This gear passes motion from one level of a small gearbox to the next. It turns freely on a fixed stainless axle of 7.95 mm. Heights are from the gearbox floor; the cover is at 27.

From 0.3 to 7.7 it carries a steel wheel with a 12 mm bore, which must turn with it. From 9 to 18.4 it drives a 44-tooth steel wheel whose centre is 30 mm away; module 1, 20° pressure angle. That wheel's profile shift can be chosen to suit. A thin fixed shield above the teeth has a 12.3 mm hole for your part to pass through.

The 44-tooth wheel needs up to 3 N m. Movement is slow, back and forth, in grease that is seldom renewed. There is no room for separate bearings. Plan on 300 a year.

A 30 mm centre distance leaves 16 teeth. Unshifted, 16 teeth are slightly undercut, so I shift the profile by +0.5 mm, which also thickens the roots; the wheel takes −0.5 and the centres stay put. The tips are then 19 mm across.

With no room for bearings, the gear is its own bush: phosphor bronze, bored 8 mm, on the steel axle. The bore runs the full 26.8 mm, from 0.1 above the floor to 0.1 under the cover, so the part also keeps itself in place endways and resists tilting.

Tooth force is 3/0.022 = 136 N. Over 9.4 mm of width, with a cautious form factor of 0.3, that is 136/(9.4 × 0.3) = 48 MPa, which bronze bears.

The lower hub is 12.02 mm and knurled, and is pressed into the steel wheel up to a 14 mm collar. The upper hub is 12 mm and passes the shield.

The part in build123d (millimetres):

```python
"""Pinion. The gearbox floor is at z = 13, so each z is 13 more than the height above the floor."""

import math
from build123d import *

LEAD_IN = 0.4
GRIP = 0.02
COVER_Z = 40
CRANK_FLOOR = 13
MODULE = 1
PINION = 16
SHIFT = 0.5
BACKLASH = 0.08
GEAR_Z = 13.3
GEAR_W = 7.4
UPPER_Z = 22
UPPER_W = 9.4
AXLE_D = 8
SEAT_D = 12
SLEEVE_D = 14


def polar(r, degrees):
    return r * math.cos(math.radians(degrees)), r * math.sin(math.radians(degrees))


def stepped(start, *lands, inside=False, square=None):
    """(diameter, z) along a shaft or a through bore, from lands (diameter, end z), with lead-ins at its ends and shoulders, but for the one at z = square."""
    out, away = [], 1 if inside else -1
    for k, (d, end) in enumerate(lands):
        for z, way, beside in ((start, 1, k - 1), (end, -1, k + 1)):
            proud = not 0 <= beside < len(lands) or away * (lands[beside][0] - d) > 4 * LEAD_IN
            out += [(d + 2 * away * LEAD_IN, z), (d, z + way * LEAD_IN)][::way] if proud and z != square else [(d, z)]
        start = end
    return out


def half_section(outer, bore=None):
    bore = bore or [(0, outer[0][1]), (0, outer[-1][1])]
    return Face(Wire.make_polygon([(d / 2, 0, z) for d, z in outer + bore[::-1]]))


def gear_outline(teeth, module, backlash, shift=0, tip=None):
    """20 degree involute teeth, the first on +x."""
    pitch, pressure = module * teeth / 2, math.radians(20)
    base, root, tip = pitch * math.cos(pressure), pitch + (shift - 1.25) * module, tip or pitch + (shift + 1) * module
    low = max(base, root + module / 4)

    def flank(r, tooth, side):
        a = math.acos(min(base / r, 1))
        half = ((math.pi / 2 + 2 * shift * math.tan(pressure)) * module - backlash) / (2 * pitch) + math.tan(pressure) - pressure - math.tan(a) + a
        return polar(r, 360 * tooth / teeth + side * math.degrees(half))

    edges = []
    for k in range(teeth):
        edges += [Edge.make_line(flank(root, k, -1), flank(low, k, -1)), Edge.make_three_point_arc(*(flank(r, k, -1) for r in (low, (low + tip) / 2, tip))),
                  Edge.make_three_point_arc(*(flank(tip, k, side) for side in (-1, 0, 1))),
                  Edge.make_three_point_arc(*(flank(r, k, 1) for r in (tip, (low + tip) / 2, low))), Edge.make_line(flank(low, k, 1), flank(root, k, 1)),
                  Edge.make_three_point_arc(flank(root, k, 1), flank(root, k + 0.5, 0), flank(root, k + 1, -1))]
    return Face(Wire(edges))


UPPER_TOP = UPPER_Z + UPPER_W


def gear_blank(teeth, start, end, bore, below=(), above=(), shift=0):
    """Teeth, where they start and end, the outer and inner profiles, and the shift; below is (z, lands) and above the lands of its hubs."""
    outer = stepped(*(below or [start]), (MODULE * (teeth + 2 + 2 * shift), end), *above)
    return teeth, start, end, outer, stepped(outer[0][1], (bore, outer[-1][1]), inside=True), shift


PINION_BLANK = gear_blank(PINION, UPPER_Z, UPPER_TOP, AXLE_D, (CRANK_FLOOR + 0.1, (SEAT_D + GRIP, GEAR_Z + GEAR_W), (SLEEVE_D, UPPER_Z)), [(SEAT_D, COVER_Z - 0.1)], SHIFT)


def spur_gear(teeth, start, end, outer, bore, shift):
    with BuildPart() as part:
        revolve(Rot(0, 0, 180 / teeth) * half_section(outer, bore), Axis.Z)
        with BuildSketch(Plane.XY.offset(start)):
            Circle(MODULE * (teeth / 2 + 2))
            add(gear_outline(teeth, MODULE, BACKLASH, shift), mode=Mode.SUBTRACT)
        extrude(amount=end - start, mode=Mode.SUBTRACT)
    return part.part


result = spur_gear(*PINION_BLANK)
```
